- Purpose: keep a van's 12 V battery from sliding fore and aft on its tray.
- Datum: the centre of the battery's place on the tray's top face.
- Battery: 128 mm fore and aft, 238 mm across, 200 mm high, 12 kg. Its bottom edges are bevelled by 3 mm, which clears an inside bend of 2 mm radius.
- Tray: 3 mm steel, flat for 80 mm ahead of and behind the datum.
- A hold-down strap, 30 mm wide, crosses over the battery. Its legs come down at 120 mm left and right and stop sideways movement; its feet lie on the tray outside them.
- Load: 3 g in any direction, so 350 N.
- The battery is lifted in and out from above.
- Possible acid mist; 500 a year.

Only one direction is left to secure, since the strap already holds the battery down and sideways. A shallow channel does it: a floor with a lip in front and another behind.

I cut it from 2 mm DC01 and fold it twice. It is 129 mm wide inside, which leaves the 128 mm case half a millimetre each side, so it drops in by hand but cannot hammer. The lips are 25 mm high. With 350 N spread over a lip, acting about 12 mm up, the fold sees roughly 35 MPa.

Its length is 180 mm, shorter than the battery, and ends 30 mm before the strap's legs on each side. The strap's feet can then lie flat on the tray. Outside it is 133 mm wide, so there is a ledge of tray on both sides for the welds. It is painted together with the tray.

The part in CadQuery (millimetres):

```python
"""Battery shoe."""

import cadquery as cq

STAY_T = 2

inside = (
    cq.Workplane("XY", origin=(0, 0, STAY_T))
    .box(133 - 2 * STAY_T, 180, 25 - STAY_T, centered=(True, True, False))
    .edges("|Y and <Z")
    .fillet(STAY_T)
)

shoe = (
    cq.Workplane("XY")
    .box(133, 180, 25, centered=(True, True, False))
    .edges("|Y and <Z")
    .fillet(2 * STAY_T)
    .cut(inside)
)

result = shoe
```
